We need a tyre for a radio-controlled stunt car that weighs up to 750 g and runs on floors and dry, gritty paving. At 545 rpm of the wheel, the car should do about 9.5 km/h.

It goes on a one-piece rim. With z outward along the axle and the origin mid-wheel, the rim offers two seats, each 3.6 mm wide:

- outboard, radius 18.8, z 7.8 to 11.4, behind a flange of radius 20.4
- inboard, radius 26.9, z −11.4 to −7.8, behind a flange of radius 28.5

Two ribs, 3 mm wide and 0.7 high, stand opposite each other in the outboard seat. The flanges are 1.6 mm thick.

The wheel drives with up to 0.08 N m, and a landing presses 130 N on the tread. A fixed guard disc stands at z = −21. The tyre must go on by hand, without glue. Yearly need: 400,000.

The speed sets the radius: 9.5 km/h at 545 rpm gives 46 mm. The tyre has to cushion landings and stretch over a solid rim, so I mould it in TPE as a hollow carcass with a 1.8 mm wall. The same softness lets it be stripped off its core over the larger, inboard bead.

The beads are 3.4 mm wide, 0.1 mm clear of the seat on each side. They are moulded 2.5% smaller than their seats, so they grip. The outboard one, 18.3 mm in radius, stretches by 11% to pass its 20.4 mm flange. Two grooves take the rim's ribs, so the drive does not rely on friction.

For grip on grit, each shoulder has 30 lugs, long and short in turn, and staggered blocks cover the crown. They stand up to 2 mm high. The two sides are offset by a quarter pitch. Over its lugs the tyre reaches z = −18.2, about 3 mm from the guard.

The part in CadQuery (millimetres):

```python
"""Tyre."""

import math
import cadquery as cq

PLAY = 0.1
TYRE_WALL = 1.8
CARCASS = (32, 12, 16.8, 2.4)  # radius of the widest place, rise from there to the crown, half width, fullness
LUG_PAIRS = 15
LONG_LUG = [(2, 0, 5.0, 1.4), (16, 0, 5.4, 1.6), (32, 0, 6.0, 1.8), (46, 0.5, 6.6, 2.0), (60, 2.5, 5.8, 2.0), (72, 5.5, 3.0, 2.0)]
SHORT_LUG = [(-6, 0, 3.4, 0.8), (12, 0, 3.8, 1.2), (32, 0, 4.2, 1.7), (46, 0.5, 4.6, 2.0), (58, 2.3, 4.2, 2.0), (68, 4.5, 2.6, 2.0)]
SIDE_PAD = [(-15, 0, 4.6, 0.7), (-7, 0, 4.8, 0.8), (0.5, 0, 4.8, 0.8)]
WIDE_BLOCK = [(75, -1.2, 3.6, 2.0), (82, 0.6, 5.6, 2.0), (89, 2.4, 3.4, 2.0)]
SMALL_BLOCK = [(76, 1.4, 2.6, 2.0), (82, 0, 4.4, 2.0), (88, -1.0, 3.6, 2.0)]
RIM_HALF, RIM_WALL = 13, 1.6
OUTER_FLANGE_R, INNER_FLANGE_R, OUTER_SEAT_R, INNER_SEAT_R, BEAD_W = 20.4, 28.5, 18.8, 26.9, 3.4
BEAD_STRETCH, BEAD_KEY = 0.975, (3, 0.8)  # the beads are moulded smaller than their seats; two ribs in the outer seat drive the tyre

Z_AXIS = ((0, 0, 0), (0, 0, 1))


def on_carcass(angle, lift=0.0):
    """Radius and z of the tyre's section at this angle round it, lifted off the carcass."""
    middle, rise, half, n = CARCASS

    def spot(a):
        c, s = math.cos(math.radians(a)), math.sin(math.radians(a))
        reach = (abs(c / half) ** n + abs(s / rise) ** n) ** (-1 / n)
        return cq.Vector(middle + reach * s, reach * c, 0)

    way = (spot(angle + 1) - spot(angle - 1)).normalized()
    lifted = spot(angle) + cq.Vector(-way.y, way.x, 0) * lift
    return lifted.x, lifted.y


def lug(stations):
    sections = []
    for angle, lead, width, height in stations:
        (r0, z0), (r1, z1) = on_carcass(angle, -0.8), on_carcass(angle, height)
        foot, top = width / 2 + 0.3, width / 2 - 0.3
        corners = [(r0, -foot, z0), (r0, foot, z0), (r1, top, z1), (r1, -top, z1)]
        section = cq.Wire.makePolygon([cq.Vector(*p) for p in corners], close=True)
        sections.append(section.rotate(*Z_AXIS, lead))
    return cq.Solid.makeLoft(sections)


def tyre_skin(lift):
    """The section from the outer bead over the crown to the inner bead."""
    outer = [(OUTER_FLANGE_R + PLAY, RIM_HALF + lift), (25, 15.4 + lift)]
    return [*outer, *(on_carcass(a, lift) for a in (0, 20, 40, 55, 70, 90, 110, 125, 140, 160, 178)), (INNER_FLANGE_R + PLAY - lift / 3, -14.9 - lift)]


def bead_key():
    (width, high), r = BEAD_KEY, OUTER_SEAT_R
    return (
        cq.Workplane("XY")
        .polyline([(-width / 2 - 0.3, r - 1), (width / 2 + 0.3, r - 1), (width / 2, r + high - 0.1), (-width / 2, r + high - 0.1)])
        .close()
        .extrude(RIM_HALF)
    )


def make_tyre():
    flange = RIM_HALF - RIM_WALL - PLAY
    outside, inside = tyre_skin(0), tyre_skin(-TYRE_WALL)[1:]
    outer_seat, inner_seat = OUTER_SEAT_R * BEAD_STRETCH, INNER_SEAT_R * BEAD_STRETCH
    pitch = 360 / LUG_PAIRS
    tyre = (
        cq.Workplane("XZ")
        .moveTo(*outside[0])
        .spline(outside[1:], includeCurrent=True)
        .lineTo(outside[-1][0], -flange)
        .lineTo(inner_seat, -flange)
        .lineTo(inner_seat, BEAD_W - flange)
        .lineTo(inner_seat + 2, BEAD_W - flange)
        .lineTo(inside[-1][0] + 0.9, -flange)
        .lineTo(*inside[-2])
        .spline(inside[-3::-1], includeCurrent=True)
        .lineTo(outer_seat + 4, flange + 0.4)
        .lineTo(outer_seat + 2, flange - BEAD_W)
        .lineTo(outer_seat, flange - BEAD_W)
        .lineTo(outer_seat, flange)
        .lineTo(outside[0][0], flange)
        .close()
        .revolve(360, (0, 0, 0), (0, 1, 0))
    )
    key = bead_key()
    tyre = tyre.cut(key).cut(key.rotate(*Z_AXIS, 180))

    tread = [lug(s).rotate(*Z_AXIS, pitch * share) for s, share in ((LONG_LUG, 0), (SHORT_LUG, 0.5), (WIDE_BLOCK, 0.5), (SMALL_BLOCK, 0))]
    inboard = [s.mirror("XY").rotate(*Z_AXIS, pitch / 4) for s in (*tread, lug([(a * 0.6, *rest) for a, *rest in SIDE_PAD]))]
    lugs = [
        s.rotate(*Z_AXIS, pitch / 8 + pitch * k)
        for k in range(LUG_PAIRS)
        for s in (*tread, lug(SIDE_PAD), *inboard)
    ]
    return tyre.union(cq.Workplane("XY").newObject(lugs), clean=False)


result = make_tyre()
```
